- Needed: 300 a year, for the elbow of a palletizing arm that works indoors.
- It passes the levelling pull from one rod to another, and swings freely on the elbow shaft.
- Datum: elbow axis, and distances outward from the arm's middle plane.
- Shaft: 40 mm seat from 154 to 258 mm, with two taper roller bearings 40 × 68 × 19 mm. A flange on the shaft ends at 136 mm.
- Top rod: its eye is 60 mm thick and centred at 175 mm. Its pin lies 310 mm from the elbow, 38° above the forward horizontal.
- Levelling link: its eye is 60 mm thick and centred at 293 mm. Its pin lies 310 mm from the elbow at 156°.
- Both pins are 30 mm thick and held at one end only.
- Each rod pulls or pushes with up to 7 kN.

The two rods lie 118 mm apart across the arm, so their forces tilt the plate as well as turn it. A hub 132 mm long spreads the bearings against this, and still clears the shaft's flange by 4 mm.

Three bosses at different depths on a flat web suit a sand casting, here in ductile iron. The plate is 40 mm thick and lies between the two rods. One pin boss faces inward at 206 mm and the other outward at 262 mm, which leaves 1 mm beside each eye. Each pin has a bored socket 23 mm deep, with a 12 mm web behind it for its screw.

A window between the arms and a 12 mm pocket in each side of the rear arm take out weight; 16 mm of web remains in the pockets. Machining keeps to hub, sockets, boss faces and four clamping holes.

The part in CadQuery (millimetres):

```python
"""Elbow plate. Its origin lies on the elbow axis, 228 mm outward from the arm's middle plane; x points forward, y up and z inward, toward that plane."""

import math
import cadquery as cq


def polar(length, angle, origin=(0, 0)):
    return (origin[0] + length * math.cos(math.radians(angle)), origin[1] + length * math.sin(math.radians(angle)))


LEVER, REAR_ANGLE, FRONT_ANGLE = 310, 156, 38  # arms of the two levelling parallelograms
REAR_LEVER, FRONT_LEVER = polar(LEVER, REAR_ANGLE), polar(LEVER, FRONT_ANGLE)
PLATE_Y = 228
LEVEL_Y = 293
DRAFT = 1.2
PAD_SLOPE = math.tan(math.radians(15))
LEAD_IN = 1
BLEND = 2.5  # the least fillet in a casting's inside corners
HOUSING = 0.04  # P7, comes off a bore round a bearing
CLAMP_HOLE = 6.8  # castings are screwed to the machine table through these
CLEARANCE = {3: 3.4, 4: 4.5, 5: 5.5, 6: 6.6, 8: 9, 10: 11, 12: 13.5, 16: 17.5, 20: 22}
ROD_BEARING_BORE = 30
LINK_BEARING_OD, LINK_BEARING_CLIP, LINK_BEARING_GROOVE, LINK_BEARING_CAGE = 68, 2.5, 71, 4
GROOVE_PLAY = 0.15
ROD_EYE_HALF = 30  # half its width
PLATE_EYE_HALF, PLATE_EYE_SPREAD = 66, 66  # half its width; the distance between its two cups, pressed home

PLATE_HALF, PLATE_FACE, PLATE_BOSS_R, PLATE_PAD, PLATE_HUB_R, PLATE_HUB_AT = 20, 22, 42, 66, 54, 22
PLATE_OUTLINE = [(0, 0, 62), (*FRONT_LEVER, PLATE_BOSS_R), (-75, 800, -640), (*REAR_LEVER, PLATE_BOSS_R), (-254, 45, -42), (-102, -29, -42)]
PLATE_WINDOW = [(-62, 102, 24), (40, 90, 18), (112, 130, 16)]
PLATE_POCKET, PLATE_POCKET_DEPTH = [(-225, 128, 14), (-128, 68, 14), (-128, 124, 14)], 12
PLATE_CLAMPS = [(-160, 108), (165, 150), (0, 145), (100, 55)]
PIN_SOCKET = 23
PIN_WEB = 12
PIN_RECESS = 32
ROD_GAP = 1
LEVEL_PAD, LEVEL_FACE = 60, LEVEL_Y - ROD_EYE_HALF - ROD_GAP  # the levelling link's boss: its diameter, and how far its face lies from the arm's middle plane


def flank_normal(first, second):
    (x0, y0, r0), (x1, y1, r1) = first, second
    return math.degrees(math.atan2(y1 - y0, x1 - x0) - math.acos((r0 - r1) / math.hypot(x1 - x0, y1 - y0)))


def belt(circles):
    """The outline of a belt laid anticlockwise round circles (x, y, r); a negative r presses it in from outside."""
    spans = []
    for pair in zip(circles, circles[1:] + circles[:1]):
        spans.append([polar(r, flank_normal(*pair), (x, y)) for x, y, r in pair])
    outline = cq.Workplane("XY").moveTo(*spans[0][0])
    for (_, end), (after, _) in zip(spans, spans[1:] + spans[:1]):
        outline = outline.lineTo(*end).tangentArcPoint(after, relative=False)
    return outline.wire().val()


def tapered(outline, start, end, draft=DRAFT):
    """The outline at z = start, narrowing by the draft on its way to z = end."""
    prism = cq.Workplane("XY").add(outline).toPending().extrude(abs(end - start), taper=draft)
    return (prism if end > start else prism.mirror("XY")).translate((0, 0, start))


def drafted(outline, low, high, parting=0):
    """A cast body that is widest at its parting."""
    return tapered(outline, parting, high).union(tapered(outline, parting, low))


def cast_window(outline, low, high, parting=0):
    """The sand that forms a window: it is narrowest at the parting."""
    return tapered(outline, high, parting, 2).union(tapered(outline, low, parting, 2))


def pad(diameter, face, at, root):
    """A low round boss whose face, at z = face, is machined."""
    way = math.copysign(1, face)
    return cq.Solid.makeCone(
        diameter / 2 + root * PAD_SLOPE,
        diameter / 2,
        root,
        pnt=cq.Vector(*at, face - way * root),
        dir=cq.Vector(0, 0, way),
    )


def turned(corners):
    """A solid of revolution about z, from corners (r, z)."""
    return cq.Workplane("XZ").polyline(corners).close().revolve(360, (0, 0), (0, 1))


def bearing_bore():
    """The straight bore for two taper roller bearings, with the grooves for the circlips between them."""
    radius = (LINK_BEARING_OD - HOUSING) / 2
    low, high = PLATE_HUB_AT - PLATE_EYE_HALF, PLATE_HUB_AT + PLATE_EYE_HALF
    bore = turned([
        (0, low),
        (radius + LEAD_IN, low),
        (radius, low + LEAD_IN),
        (radius, high - LEAD_IN),
        (radius + LEAD_IN, high),
        (0, high),
    ])
    # Each of two circlips lies on its groove's inner flank
    place = (PLATE_EYE_SPREAD - LINK_BEARING_CLIP) / 2 - LINK_BEARING_CAGE + GROOVE_PLAY / 2
    for z in (-place, place):
        groove = cq.Workplane("XY", origin=(0, 0, PLATE_HUB_AT + z)).cylinder(LINK_BEARING_CLIP + GROOVE_PLAY, LINK_BEARING_GROOVE / 2)
        bore = bore.union(groove)
    return bore


def pin_seat():
    """The socket of an overhung pin, and from the other side the recess for its screw."""
    socket, hole, recess = ROD_BEARING_BORE / 2, CLEARANCE[12] / 2, PIN_RECESS / 2
    return turned([
        (0, 0),
        (socket + LEAD_IN, 0),
        (socket, -LEAD_IN),
        (socket, -PIN_SOCKET),
        (hole, -PIN_SOCKET),
        (hole, -PIN_SOCKET - PIN_WEB),
        (recess, -PIN_SOCKET - PIN_WEB),
        (recess, -75),
        (0, -75),
    ])


PLATE_PADS = [
    (FRONT_LEVER, PLATE_FACE, PLATE_PAD),
    (REAR_LEVER, PLATE_FACE, PLATE_PAD),
    (REAR_LEVER, PLATE_Y - LEVEL_FACE, LEVEL_PAD),
    (FRONT_LEVER, -PLATE_FACE, PLATE_PAD),
]


def inside_corner(edge):
    """Whether an edge is the foot of the hub or a pad, or borders a pocket's floor."""
    height = abs(edge.Center().z)
    foot = abs(height - PLATE_HALF) < 1e-3 and len(edge.Vertices()) == 1
    return foot or abs(height - (PLATE_HALF - PLATE_POCKET_DEPTH)) < 1e-3


def elbow_plate_casting():
    plate = (
        drafted(belt(PLATE_OUTLINE), -PLATE_HALF, PLATE_HALF)
        .cut(cast_window(belt(PLATE_WINDOW), -PLATE_HALF - 1, PLATE_HALF + 1))
        .faces("|Z")
        .edges()
        .fillet(5)
    )
    hub = cq.Wire.makeCircle(PLATE_HUB_R, cq.Vector(0, 0, 0), cq.Vector(0, 0, 1))
    plate = plate.union(drafted(hub, PLATE_HUB_AT - PLATE_EYE_HALF, PLATE_HUB_AT + PLATE_EYE_HALF))
    for side in (-1, 1):
        plate = plate.cut(tapered(belt(PLATE_POCKET), side * (PLATE_HALF + 1), side * (PLATE_HALF - PLATE_POCKET_DEPTH), 15))
    for at, face, diameter in PLATE_PADS:
        plate = plate.union(pad(diameter, face, at, root=abs(face) - PLATE_HALF + 1))
    return plate.edges().filter(inside_corner).fillet(BLEND)


plate = (
    elbow_plate_casting()
    .cut(bearing_bore())
    .cut(pin_seat().translate((*FRONT_LEVER, PLATE_FACE)))
    .cut(pin_seat().rotate((0, 0, 0), (1, 0, 0), 180).translate((*REAR_LEVER, PLATE_Y - LEVEL_FACE)))
    .cut(cq.Workplane("XY").pushPoints(PLATE_CLAMPS).circle(CLAMP_HOLE / 2).extrude(500, both=True))
)

result = plate
```
